We need a support that carries a battery tray above a robot's floor. Two of them stand under the tray, 260 mm apart along the robot, which makes 200 a year.

The floor is a 6 mm aluminium plate. The tray is bent from 2 mm aluminium; its underside lies 40 mm above the floor and is flat for 88.5 mm to each side of the middle, where its bends begin. Both neighbours are part of one welded and painted chassis.

The battery weighs 9 kg. At 3 g in a van, the more heavily loaded support carries about 150 N downward. Braking and knocks push the tray fore and aft with up to 132 N on each support. It stays dry inside the body.

A plate on edge does this job: 169 wide, 40 high and 3 thick, laser-cut from 5052 like the parts it is welded to. It has no bends and no holes.

The downward load is trivial for it. The fore-and-aft push bends it over its thin side. Held at floor and tray, it sees 132 N × 40/2 = 2.6 N m; its section of 169 × 3²/6 = 253 mm³ makes that 10 MPa, low even for metal softened by welding.

The width stops 4 mm short of the tray's bends on each side, so the whole upper edge touches flat metal and the weld never has to fill a gap under a radius.

CAD program (CadQuery, mm):

```python
"""Tray foot. z is up from the ground under the robot's wheels: the floor plate's top lies at z = 178, the tray's underside at 218."""

import cadquery as cq

SKIRT_Z = 178
FRAME_T = 3
SILL_Z = 219
BATTERY = (180, 330, 150)
BATTERY_Z = SILL_Z + 1
TRAY_T = 2
TRAY_X = BATTERY[0] / 2 + 0.5 + TRAY_T

result = (
    cq.Workplane("XY", origin=(0, 0, SKIRT_Z))
    .box(2 * (TRAY_X - 8), FRAME_T, BATTERY_Z - TRAY_T - SKIRT_Z, centered=(True, True, False))
)
```
